A 0.5 kg camera pod has to look over the top of a hull robot. This post carries it from a 14 mm thick aluminium bar with an 8.2 mm hole, held below by an M8 lock nut 9.2 mm high. The pod's tilt axis lies 93 mm above the bar and its centre 40 mm higher. The pod stands on a flat lug, 8 mm thick with a 7 mm eye radius, clamped by an M5 screw; a shoulder under the eye must end its swing. Expect sea water and 5 g knocks, about 25 N at the pod. We make 20 robots a year, with one post each.

A slim post hides little of the view and offers the water little to push on. I turn it from cold-drawn 316 bar, which needs no coating where the lug rubs.

The shank is 10 mm. Its lower 50 mm is 14 mm, because a 10 mm shoulder would bear on less than 1 mm of metal round the bar's 8.2 mm hole. The M8 foot is 24 mm long, for 14 mm of bar and the 9.2 mm nut.

At the top a flat is milled 1 mm off the axis, which leaves 6 mm of metal with an M5 thread. It starts 7.05 mm below the tilt axis, so the lug's eye turns with 0.05 mm to spare and its flanks land on the step. At this threaded section 25 N at 40 mm gives about 90 MPa. The foot has a 6.3 mm undercut under its shoulder. If the nut worked loose, that neck would take 25 x 133 / 24.5 = 136 MPa, so the nut must stay tight. If a line snags the pod hard, the post will bend.

The part in CadQuery (millimetres):

```python
"""Pod stalk. z = 0 is the pod's tilt axis, and the top of the bar is at z = -93.

BAR_Z and STALK_TOP are the heights of the bar's middle and of the tilt axis above the hull.
"""

import cadquery as cq

LEAD_IN = 0.5
BAR_Z = 226
BAR_H = 14
LUG_R = 7
STALK_D = 10
STALK_TOP = 326
STALK_FLAT = 1
STALK_FOOT_D, STALK_FOOT_L = 14, 50


def groove(inner_d, outer_d, z, width):
    return cq.Workplane("XY", origin=(0, 0, z)).circle(outer_d / 2).circle(inner_d / 2).extrude(width)


KNUCKLE_GAP = 0.05
STALK_FOOT = BAR_Z + BAR_H / 2 - STALK_TOP

stalk = (
    cq.Workplane("XY", origin=(0, 0, STALK_FOOT))
    .circle(STALK_FOOT_D / 2)
    .extrude(STALK_FOOT_L)
    .faces("<Z or >Z")
    .edges()
    .chamfer(LEAD_IN)
    .faces(">Z")
    .workplane()
    .circle(STALK_D / 2)
    .extrude(6 - STALK_FOOT - STALK_FOOT_L)
    .faces(">Z")
    .edges()
    .chamfer(LEAD_IN)
    .faces("<Z")
    .workplane()
    .circle(8 / 2)
    .extrude(BAR_H + 10)
    .faces("<Z")
    .edges()
    .chamfer(LEAD_IN)
)
stalk = stalk.cut(groove(6.3, 9, STALK_FOOT - 2, 2))
stalk = stalk.cut(
    cq.Workplane("XY", origin=(STALK_FLAT, 0, -LUG_R - KNUCKLE_GAP))
    .box(STALK_D, STALK_D, 20, centered=(False, True, False))
)
stalk = stalk.cut(cq.Workplane("YZ", origin=(STALK_FLAT, 0, 0)).circle(5 / 2).extrude(-STALK_D))

result = stalk
```
